- Closes the rear of a robot joint's housing, over its circuit board and brake. It comes off for service.
- Datum: the joint's axis is z, and x points to the housing's side port.
- Housing rim: 117 mm across, about 3.3 mm wide. It lies in a plane that crosses the axis at z = 37.5 and rises 21.5° toward +x.
- A foam gasket, 1.5 mm thick, lies on the rim and is to be squeezed to about 1.0 mm.
- Four posts with M3 threads stand on a 100 mm circle. Their flat tops are at z = 54.5 (at 45° and 315°) and z = 26.5 (at 135° and 225°).
- Tallest part inside: a knob up to z = 57.5, between radius 33 and 41 mm at 270°.
- Dust, splashes and knocks from people working beside it; no working load.
- 4,500 a year.

The cap carries no load, but it has a slanted rim and four sunk screw seats. At 4,500 a year a mould gives all of that in one shot. PC-ABS takes the knocks.

The wall is 2.4 mm. The roof's underside clears the knob by at least 2.4 mm.

Each screw passes a boss that reaches down to its post. The boss lands on the post before the gasket is crushed, so the gap at the rim is set by the moulding and not by the fitter. The two high posts leave 5 mm of plastic under the head, and the two low ones 25 mm, so M3 × 10 and M3 × 30 screws both get 5 mm of thread.

The screw wells lie close to the skirt, so they open outward through it, which avoids a thin sliver of wall. Wells and bosses are drafted along the joint's axis, the direction in which the mould opens.

The part in CadQuery (millimetres):

```python
"""Large cap."""

import math
import cadquery as cq

CLEAR = {3: 3.4}
DRAFT = 1.2
GASKET_GAP = 1.1

r, rim_z, rim_slant = 58.5, 37.5, 21.5
cap_z, cap_slant, cap_r, cap_x = 63, 6, 54, 2.5
crown, cap_lip, cap_wall, cap_screw_r = 6, 4, 2.4, 50
cap_screws = {45: (54.5, 10), 135: (26.5, 30), 225: (26.5, 30), 315: (54.5, 10)}  # angle: top of its post, length


def tan(angle):
    return math.tan(math.radians(angle))


def polar(r, angle):
    return r * math.cos(math.radians(angle)), r * math.sin(math.radians(angle))


def slanted(z, slant, x=0):
    c, s = polar(1, slant)
    return cq.Plane(origin=(x, 0, z), xDir=(c, 0, s), normal=(-s, 0, c))


def oval(r, z, slant, x=0):
    """Where a slanted plane cuts a cylinder."""
    return cq.Workplane(slanted(z, slant, x)).ellipse(r / math.cos(math.radians(slant)), r).val()


def rib(r0, r1, half, z0, z1):
    """A round-nosed rib along x that narrows to its half width at z1."""
    width = 2 * (half + (z1 - z0) * tan(DRAFT))
    return (
        cq.Workplane("XY", origin=((r0 + r1) / 2, 0, z0))
        .slot2D(r1 - r0 + width, width)
        .extrude(z1 - z0, taper=DRAFT)
    )


def cap_dome(wall=0):
    """The cap's outside or, with a wall, the room in it."""
    body = cq.Solid.makeLoft(
        [oval(r - wall, rim_z + GASKET_GAP - 1, rim_slant),
         oval(cap_r - wall, cap_z - wall, cap_slant, cap_x)], True)
    dome = cq.Workplane(obj=body).faces(">Z").edges().fillet(crown - wall)
    if not wall:
        lip = cq.Solid.makeLoft(
            [oval(r + 0.9, rim_z + GASKET_GAP - 1.5, rim_slant),
             oval(r + 0.5, rim_z + GASKET_GAP + cap_lip, rim_slant)], True)
        dome = dome.union(cq.Workplane(obj=lip))
    above_rim = cq.Workplane(slanted(rim_z + GASKET_GAP, rim_slant)).rect(200, 200).extrude(100)
    return dome.intersect(above_rim)


def turned(part, angle):
    """A rib turned upside down and set at its screw's angle."""
    return part.rotate((0, 0, 0), (1, 0, 0), 180).rotate((0, 0, 0), (0, 0, 1), angle)


outside = cap_dome()
inside = cap_dome(cap_wall)
holes = []
for angle, (top, length) in cap_screws.items():
    x, y = polar(cap_screw_r, angle)
    seat = top + length - 5  # the face under the screw's head
    # wells near the skirt open outward
    outside = outside.cut(turned(rib(cap_screw_r, r, 3.1, -seat - 12, -seat), angle))
    post = rib(cap_screw_r, r, 4.4 - (seat - top) * tan(DRAFT), -cap_z - 8, -top)
    inside = inside.cut(turned(post, angle))
    holes.append(cq.Solid.makeCone(
        CLEAR[3] / 2 + (seat - top) * tan(0.7), CLEAR[3] / 2, seat - top, cq.Vector(x, y, top)))

cap = outside.cut(inside)
for hole in holes:
    cap = cap.cut(cq.Workplane(obj=hole))

result = cap
```
